- Base of a micro servo's case: encloses motor tail and circuit board, and helps to hold the lead.
- Measure from the seam (z = 0) and the case's middle. The shell above is 23 x 11.5; nothing may go below z = -9.
- A lip under the shell locates the cover: 6 wide, from x = 9.8 to 10.55, down to z = -0.8.
- Motor at x = 5.7: can 8 (along x) x 10 down to z = -4.9, tail and tags down to -5.65.
- Board 11.5 x 9.3, from x = -10.3 to 1.2, underside at z = -0.8. It needs support; parts and wires hang below it.
- Four 1.2 screws from below at (±10.2, ±4.45), heads Ø2.3 x 0.7. The heads press upward at z = -4.1 at the -x end, -6.3 at the other.
- Lead: three 1.2 wires side by side, leaving at the -x end and falling outward at 40 degrees, centred at z = -4.95 on the end face. A 4.1 wide tongue from above presses on them, its face 0.5 from their centre line, with a bead 0.1 proud near x = -10.9.
- A 10 N tug must not reach the solder.
- 300,000 a year.

The motor's tail sets the depth: the cover is 6.7 mm high with a 0.9 mm floor, which leaves 0.15 mm under the tail. It is moulded in PA6, since beside the motor's round sides only about 0.6 mm of wall remains.

At the lead's end a 4.2 mm slot runs up to the seam, so the wires are laid in from above and never threaded. Under them stands a sill with a 40 degree slope, parallel to the tongue. The gap is 1.0 mm for 1.2 mm wires, and a small bead bites 0.1 mm more. The tongue's bead comes almost opposite, so the narrowest gap is 0.8 mm. The sill's edges are rounded to 0.2 mm where the wires bend. The base is bevelled below the exit, and the floor follows it.

Ledges rise to 0.05 mm below the board, so closing the case doesn't bend it.

The screw heads sit in open corner notches. At the motor end the seat is only 0.4 mm deep, so those heads stand 0.3 mm proud.

The room's corners beside the motor-end screws are rounded to 0.4 mm, and the corners of the shell's lip would run about 0.06 mm into that. So over the top 1 mm they are cut out to 6.15 mm across, with only 0.1 mm of rounding, and the lip's corners clear them by 0.04 mm. Below that the 0.4 mm stays, since the floor's 0.25 mm rounding can't run round a tighter corner.

The model, in build123d:

```python
"""Bottom cover. z = 0 is its base, 6.7 below the seam."""

from math import cos, radians, tan
from typing import NamedTuple
from build123d import *

LENGTH = 23
WIDTH = 11.5
CORNER_R = 0.6
LOWER_SEAM = 6.7
UPPER_SEAM = 14.7
WALL = 0.9
DRAFT = 0.6
INSIDE_R = 0.25
LEAD_IN = 0.15
PLAY, GAP = 0.05, 0.15  # at a face that locates, and at one that must stay clear
BEVEL_X, BEVEL_H, BEVEL_R = -7.2, 1.7, 1.5
ROOM_X0, ROOM_X1, ROOM_W = -LENGTH / 2 + 1, LENGTH / 2 - WALL, WIDTH - 2 * WALL
LIP_W, LIP_ROOM_H = 6, 1  # the shell's lip, and how deep the room's corners are cut out for it
RIB_XS, RIB_Y, RIB_W = (-8.45, -0.85), 4.65, 1  # ledges under the board; the shell above has ribs to match
SCREW_X, SCREW_Y = 10.2, 4.45
CLEAR_D = 1.4
COLUMN_R = 1.35
NOTCH_R, NOTCH_MOUTH, LEDGE_R = 1.25, 0.5, 2.05
SEATS = {-SCREW_X: 2.6, SCREW_X: 0.4}  # height of the heads' seats at each end
SCREWS = [(x, y) for x in SEATS for y in (-SCREW_Y, SCREW_Y)]
BACKLASH, FAST_BACKLASH = 0.015, 0.035  # of the gears, which serve here only to place the motor


class Gear(NamedTuple):
    module: float
    teeth: int
    shift: float
    foot: float  # height of the teeth's lower end in the case
    face: float
    pressure_angle: float = 20
    stub_d: float = 0  # outside diameter, where the teeth are cut short
    backlash: float = BACKLASH

    pitch_r = property(lambda g: g.module * g.teeth / 2)
    tip_r = property(lambda g: g.stub_d / 2 or g.pitch_r + g.module * (g.shift + 1))
    root_r = property(lambda g: g.pitch_r + g.module * (g.shift - 1.25))
    top = property(lambda g: g.foot + g.face)


MODULE = 0.3
MOTOR_PINION = Gear(MODULE, 7, 0.55, 14.8, 1.4, stub_d=2.92)
WHEEL_1 = Gear(MODULE, 31, -0.55, UPPER_SEAM + GAP, 0.6, backlash=FAST_BACKLASH)
PIN_X = 0
MOTOR_X = PIN_X + WHEEL_1.pitch_r + MOTOR_PINION.pitch_r
EDGE = 0.1
MOTOR_D = 10
MOTOR_FLATS = 8
BOARD_T = 0.8
BOARD_Z = LOWER_SEAM - BOARD_T
SLOT_W = 4.2
EXIT_Z, EXIT_SLOPE, PINCH = 1.75, 40, 1  # the lead's middle at the end face, its slope, the gap that grips it
SILL_X0, SILL_X1, NOSE_R = -10.65, -9.4, 0.2  # ends of the jaw under the lead, and the radius that the lead bends over
BEAD_R = 0.3
BEAD_H = 0.1
SILL_BEAD_X = -10.1


def level(z):
    return Plane.XY.offset(z)


def room_outline(x0, x1, round_motor=False):
    """The inside of the case between x0 and x1, less the columns round the screws and, if asked, the wall round the motor."""
    with BuildSketch() as room:
        with Locations(((x0 + x1) / 2, 0)):
            Rectangle(x1 - x0, ROOM_W)
        with Locations(*SCREWS):
            Circle(COLUMN_R, mode=Mode.SUBTRACT)
        if round_motor:
            add(Pos(MOTOR_X, 0) * motor_outline(WALL + PLAY), mode=Mode.SUBTRACT)
        fillet(room.vertices(), INSIDE_R + LEAD_IN)
    return room.sketch


def pocket(outline, mouth, floor):
    """What a drafted core with a rounded end leaves between two heights."""
    with BuildPart() as core:
        extrude(level(mouth) * outline, floor - mouth, dir=(0, 0, 1))
        draft(core.faces().filter_by(Plane.XY, reverse=True), level(mouth), DRAFT if floor > mouth else -DRAFT)
        fillet(core.edges().group_by(Axis.Z)[-1 if floor > mouth else 0], INSIDE_R)
    return core.part


def screw_holes(diameter):
    with BuildSketch() as holes:
        with Locations(*SCREWS):
            Circle(diameter / 2)
    return holes.sketch


def motor_outline(gap=0.0):
    with BuildSketch() as can:
        Circle(MOTOR_D / 2 + gap)
        Rectangle(MOTOR_FLATS + 2 * gap, 2 * MOTOR_D, mode=Mode.INTERSECT)
    return can.sketch


def board_ribs():
    with BuildSketch() as ribs:
        with Locations(*[(x, side * RIB_Y) for x in RIB_XS for side in (-1, 1)]):
            Rectangle(RIB_W, RIB_W)
    return ribs.sketch


def exit_height(x, above):
    """Height at x of a face that runs beside the lead in its slot, so far above the lead's middle."""
    return EXIT_Z + (x + LENGTH / 2) * tan(radians(EXIT_SLOPE)) + above / cos(radians(EXIT_SLOPE))


def bevel_height(x):
    return BEVEL_H * (BEVEL_X - x) / (BEVEL_X + LENGTH / 2)


def bottom_skin():
    with BuildPart() as skin:
        with BuildSketch(level(LOWER_SEAM)):
            RectangleRounded(LENGTH, WIDTH, CORNER_R)
        extrude(amount=-LOWER_SEAM, taper=DRAFT)
        with BuildSketch(Plane.XZ):  # bevel under the lead
            Polygon((-LENGTH / 2, 0), (BEVEL_X, 0), (-LENGTH / 2, BEVEL_H), align=None)
        extrude(amount=WIDTH, both=True, mode=Mode.SUBTRACT)
        fillet(skin.faces().sort_by(Axis.Z)[0].edges().sort_by(Axis.X)[0], BEVEL_R)
    return skin.part


def sill_outline():
    """The jaw under the lead, seen from the side: a blunt, rounded nose, a slope and a bead."""
    with BuildSketch() as sill:
        Polygon((SILL_X0 - EDGE / 2, 0), (SILL_X1 + EDGE / 2, 0), *[(x, exit_height(x, -PINCH / 2)) for x in (SILL_X1, SILL_X0)], align=None)
        fillet(sill.vertices().sort_by(Axis.Y)[-2:], NOSE_R)
        with Locations((SILL_BEAD_X, exit_height(SILL_BEAD_X, BEAD_H - BEAD_R - PINCH / 2))):
            Circle(BEAD_R)
    return sill.sketch


def lead_slot():
    """The way through the bottom cover's end wall, over the sill."""
    inner, outer = SILL_BEAD_X + BEAD_R, -LENGTH / 2 - 1
    with BuildPart() as slot:
        with BuildSketch(level(LOWER_SEAM)):
            with Locations(((inner + outer) / 2, 0)):
                Rectangle(inner - outer, SLOT_W)
        extrude(amount=-LOWER_SEAM, taper=DRAFT)
        extrude(Plane.XZ * sill_outline(), SLOT_W, both=True, mode=Mode.SUBTRACT)
    return slot.part


with BuildPart() as cover:
    add(bottom_skin())
    # The room, its floor following the bevel, with the sill and ledges for the board
    with BuildPart(mode=Mode.SUBTRACT):
        add(pocket(room_outline(ROOM_X0, ROOM_X1), LOWER_SEAM, WALL))
        add(pocket(Pos(MOTOR_X, 0) * motor_outline(GAP), LOWER_SEAM, WALL))
        with BuildSketch(level(LOWER_SEAM)):  # tighter corners for the shell's lip
            with Locations((ROOM_X1, 0)):
                RectangleRounded(WALL, LIP_W + 3 * PLAY, EDGE, align=(Align.MAX, Align.CENTER))
        extrude(amount=-LIP_ROOM_H, taper=DRAFT)
        with BuildSketch(Plane.XZ):
            Polygon((ROOM_X0, WALL), (BEVEL_X + 0.2, WALL), (ROOM_X0, bevel_height(ROOM_X0 - 0.2) + WALL), align=None)
        extrude(amount=WIDTH, both=True, mode=Mode.SUBTRACT)
        extrude(Plane.XZ * sill_outline(), SCREW_Y, both=True, mode=Mode.SUBTRACT)
        with BuildSketch(level(WALL)):
            add(board_ribs())
            with Locations(*SCREWS[:2]):
                Circle(LEDGE_R)
        extrude(amount=BOARD_Z - PLAY - WALL, taper=DRAFT, mode=Mode.SUBTRACT)
    add(lead_slot(), mode=Mode.SUBTRACT)

    for x, y in SCREWS:  # open corner notches for the screw heads
        with BuildSketch():
            with Locations((x, y)):
                Circle(NOTCH_R)
            with Locations((x * (1 + (NOTCH_R - NOTCH_MOUTH) / SCREW_X), y * (1 + (NOTCH_R - NOTCH_MOUTH) / SCREW_Y))):
                Rectangle(2 * NOTCH_R, 2 * NOTCH_R)
        extrude(amount=SEATS[x], mode=Mode.SUBTRACT)
    extrude(level(LOWER_SEAM) * screw_holes(CLEAR_D), -LOWER_SEAM, mode=Mode.SUBTRACT)

result = cover.part
```
